A servo's last gear is also its output shaft. Datum: the gear's underside z 0, on its axis; mm.
- Drive: steel pinion, 11 teeth, module 0.5, 20 degrees, shift +0.45, at 11 centres (toward -x), z 0.2 to 4.4. Ratio 32 : 11, 0.78 N·m at stall. Above it, on the pinion's axis, turns a gear Ø14.8, z 4.4 to 6.6.
- Lower bearing: 6x10x2.5, z 0 to 2.5, on a fixed post inside it; its outer ring, bore 8.6, turns with the gear.
- Upper bearing: the same size, z 7 to 9.5, fixed outside.
- Sensor tongue: 1.6x3, from below, tip at z 5.0.
- Stops: two fixed lugs at ±y, faces 0.75 behind the axis, from 5.3 outward, undersides z 4.4, ceiling z 8.1. Stop at 90 degrees each way from mid-travel.
- Horn: 25-tooth spline Ø5.9, M3 screw 6 deep, z 10.8 to 15.5.
- Side walls 17.6 apart. 50,000 a year.

One piece of brass does it all: a press joint between wheel and shaft would have to carry the full 0.78 N·m. It is turned from bar, milled, then hobbed for the wheel and for the spline.

The wheel has 32 teeth, 17.05 mm over the tips and 4 mm wide. The lower bearing is pressed into its underside, with a relief over the inner ring. Above that a slot, 1.6 x 4.2, takes the sensor's tongue.

Between bearing seat and tooth roots lie 2.4 mm, too little for a pressed stop pin. So a dog is milled from the solid, 1.5 wide and 2 high. It ends at radius 7.1, inside the roots at 7.4, where the hob passes. At stall it takes 126 N and bends to about 134 MPa; brass yields near 310.

The 5.99 journal slips into the upper bearing. A groove, Ø5, ends the spline. There, round the M3 thread, the shaft is weakest: 780/21.4 mm³ = 36.5 MPa in shear.

The part in CadQuery (millimetres):

```python
"""Output gear."""

import math
import cadquery as cq

LEAD_IN = 0.3
PRESSURE_ANGLE = 20
OUTPUT_WHEEL = (0.5, 32, 0.05, 0)  # module, count, shift, thinning
END_PLAY = 0.2
BORE_BREAK = 0.15
OUTPUT_FACE = 4
SPLINE_TEETH, SPLINE_D, SPLINE_ROOT_D, SPLINE_GROOVE_R = 25, 5.9, 5.4, 0.35  # 25T hobby-servo spline
SPLINE_TOP, SPLINE_L, SPLINE_CHAMFER = 17.7, 4.8, 0.5
HORN_THREAD = 3
HORN_THREAD_L = 6
HORN_DRILL = 2.5
HORN_DRILL_L = 7.2
HORN_SINK = 3.5
BEARING_BORE, BEARING_D, BEARING_W = 6, 10, 2.5  # MR106
JOURNAL_D, BEARING_SEAT_D = BEARING_BORE - 0.01, BEARING_D - 0.005  # g6 and M6: the outer rings are pressed in, the inner rings slip on
SHOULDER_D = 6.8
RELIEF_D = 9
RELIEF_H = 0.2
OUTPUT_Z, UPPER_BEARING_Z = 2.2, 9.2  # undersides of the two bearings; these and SPLINE_TOP count from the case's seam, 2.2 below the gear's underside, where the part has its z 0
UNDERCUT_D, UNDERCUT_L = 5, 1.5
SLOT_W, SLOT_L, SLOT_DEPTH = 1.6, 4.2, 2.7  # takes the potentiometer's tongue
DOG_R = 7.1
DOG_W = 1.5
DOG_H = 2
DOG_BLEND = 3
DOG_ROOT_R = 0.2
DOG_TOP, COLLAR_TOP = OUTPUT_FACE + DOG_H, UPPER_BEARING_Z - END_PLAY - OUTPUT_Z
DRILL_POINT = 118


def tip_d(teeth):
    module, count, shift, _ = teeth
    return module * (count + 2 + 2 * shift)


def gear_outline(teeth):
    """Involute teeth, the first of them on +x."""
    module, count, shift, thinning = teeth
    angle, pitch_r, tip_r = math.radians(PRESSURE_ANGLE), module * count / 2, tip_d(teeth) / 2
    base_r, root_r = pitch_r * math.cos(angle), tip_r - 2.25 * module
    thickness = module * (math.pi / 2 + 2 * shift * math.tan(angle)) - thinning

    def half_angle(r):
        roll = math.acos(min(base_r / r, 1))
        return thickness / (2 * pitch_r) + math.tan(angle) - angle - math.tan(roll) + roll

    def spot(r, turn):
        return r * math.cos(turn), r * math.sin(turn)

    start_r, pitch = max(root_r, base_r + 0.1 * module), 2 * math.pi / count
    middle_r = start_r + 0.4 * (tip_r - start_r)
    outline = cq.Workplane("XY").moveTo(*spot(start_r, -half_angle(start_r)))
    for k in range(count):
        turn, next_turn = k * pitch, (k + 1) * pitch
        outline = (
            outline
            .threePointArc(spot(middle_r, turn - half_angle(middle_r)), spot(tip_r, turn - half_angle(tip_r)))
            .threePointArc(spot(tip_r, turn), spot(tip_r, turn + half_angle(tip_r)))
            .threePointArc(spot(middle_r, turn + half_angle(middle_r)), spot(start_r, turn + half_angle(start_r)))
        )
        if start_r > root_r:
            outline = outline.lineTo(*spot(root_r, turn + half_angle(start_r)))
        outline = outline.threePointArc(spot(root_r, turn + pitch / 2), spot(root_r, next_turn - half_angle(start_r)))
        if start_r > root_r:
            outline = outline.lineTo(*spot(start_r, next_turn - half_angle(start_r)))
    return outline.close()


def turned(points):
    """A solid turned about the z axis from an outline of (radius, height) points."""
    return cq.Workplane("XZ").polyline(points).close().revolve(360, (0, 0, 0), (0, 1, 0))


def output_profile():
    """The output gear as turned, as (radius, height) from the underside of its wheel to the spline's tip."""
    wheel_r, journal_r, top = tip_d(OUTPUT_WHEEL) / 2, JOURNAL_D / 2, SPLINE_TOP - OUTPUT_Z
    spline_foot, neck = top - SPLINE_L, top - SPLINE_L - UNDERCUT_L
    return [(wheel_r - BORE_BREAK, 0), (wheel_r, BORE_BREAK), (wheel_r, OUTPUT_FACE - BORE_BREAK), (wheel_r - BORE_BREAK, OUTPUT_FACE),
            (DOG_R, OUTPUT_FACE), (DOG_R, DOG_TOP), (SHOULDER_D / 2, DOG_TOP),
            (SHOULDER_D / 2, COLLAR_TOP), (journal_r, COLLAR_TOP), (journal_r, neck - LEAD_IN), (journal_r - LEAD_IN, neck),
            (UNDERCUT_D / 2, neck), (UNDERCUT_D / 2, spline_foot), (SPLINE_D / 2, spline_foot), (SPLINE_D / 2, top - SPLINE_CHAMFER), (SPLINE_D / 2 - SPLINE_CHAMFER, top)]


top = SPLINE_TOP - OUTPUT_Z
point = 1 / math.tan(math.radians(DRILL_POINT / 2))
gear = turned([(0, 0), *output_profile(), (0, top)])

# tooth gaps of the wheel and of the spline
tooth_gaps = (
    cq.Workplane("XY")
    .circle(tip_d(OUTPUT_WHEEL) / 2 + 1)
    .extrude(OUTPUT_FACE)
    .cut(gear_outline(OUTPUT_WHEEL).extrude(OUTPUT_FACE))
)
spline_grooves = (  # round-bottomed grooves, as a hob generates them
    cq.Workplane("XY", origin=(0, 0, top - SPLINE_L))
    .polarArray(SPLINE_ROOT_D / 2 + SPLINE_GROOVE_R, 0, 360, SPLINE_TEETH)
    .circle(SPLINE_GROOVE_R)
    .extrude(SPLINE_L)
)
gear = gear.cut(tooth_gaps).cut(spline_grooves)

# tapped hole for the horn screw
sink = (HORN_SINK - HORN_THREAD) / 2
gear = gear.cut(turned([
    (0, top), (HORN_SINK / 2, top), (HORN_THREAD / 2, top - sink), (HORN_THREAD / 2, top - HORN_THREAD_L), (HORN_DRILL / 2, top - HORN_THREAD_L),
    (HORN_DRILL / 2, top - HORN_DRILL_L), (0, top - HORN_DRILL_L - HORN_DRILL / 2 * point),
]))

# seat of the lower bearing, and the slot that drives the potentiometer
gear = gear.cut(turned([
    (0, 0), (BEARING_SEAT_D / 2 + LEAD_IN, 0), (BEARING_SEAT_D / 2, LEAD_IN), (BEARING_SEAT_D / 2, BEARING_W), (RELIEF_D / 2, BEARING_W),
    (RELIEF_D / 2, BEARING_W + RELIEF_H), (0, BEARING_W + RELIEF_H),
]))
slot = cq.Workplane("XY", origin=(0, 0, BEARING_W + RELIEF_H)).slot2D(SLOT_L, SLOT_W).extrude(SLOT_DEPTH)
gear = gear.cut(slot)

# the step on the wheel is cut away but for the stop dog, which lies in line with the slot and blends into the collar
dog = cq.Workplane("XY", origin=(0, 0, OUTPUT_FACE)).box(tip_d(OUTPUT_WHEEL), DOG_W, DOG_H, centered=(False, True, False))
round_dog = (
    cq.Workplane("XY", origin=(0, 0, OUTPUT_FACE))
    .circle(tip_d(OUTPUT_WHEEL) / 2)
    .circle(SHOULDER_D / 2)
    .extrude(DOG_H)
    .cut(dog)
    .edges("|Z").edges("<X")
    .fillet(DOG_BLEND)
    .faces("<Z").edges()
    .filter(lambda e: e.BoundingBox().xmin > -DOG_R)  # all but the outer rim
    .fillet(DOG_ROOT_R)
)

result = gear.cut(round_dog)
```
